Rain must stay out of a pole-mounted controller (IP65, −30 to +55 °C), so the round front panel needs a seal against its plastic case. One per controller, 2,000 a year. The case offers a flat ledge between radii of 108 and 123.5 mm, with its inner edge rounded 1 mm. Outside the ledge a raised land stops the metal panel, so the gap over the ledge is always 2.1 mm. Five M5 screws go into threaded inserts, set flush in blind holes in the ledge on a 117 mm radius, at 54° and every 72° from there. They are hand-tightened with a screwdriver, and the panel must come off for service and seal again. Neither part is machined on its sealing face.

Unmachined faces and five light screws call for a soft seal, so I use closed-cell EPDM foam. It follows uneven faces, soaks up no water and stands sun and frost.

The sheet is 3 mm thick. In the fixed 2.1 mm gap it is squeezed by 30 %, enough to seal without bowing the panel between screws. The land prevents over-tightening, so the foam isn't crushed and can seal again after service.

The ring is 219 mm inside and 245.6 mm outside. It lies on the flat of the ledge, clear of the rounded inner edge, with 0.7 mm left to the land for spreading. The five screw holes are 5.5 mm. They leave 4.7 mm of foam inside and 3 mm outside, so the seal runs unbroken past each screw on both sides. A flat ring with holes is die-cut from sheet in one stroke, with no mould to pay for.

The model, in CadQuery:

```python
"""Panel gasket."""

import cadquery as cq

CASE_BODY_R = 108
SEAL_T = 3
SEAL_LAND_R = 123.5

result = (
    cq.Workplane("XY")
    .circle(SEAL_LAND_R - 0.7)
    .circle(CASE_BODY_R + 1.5)
    .extrude(SEAL_T)
    .polarArray(117, 54, 360, 5)
    .circle(5.5 / 2)
    .cutThruAll()
)
```
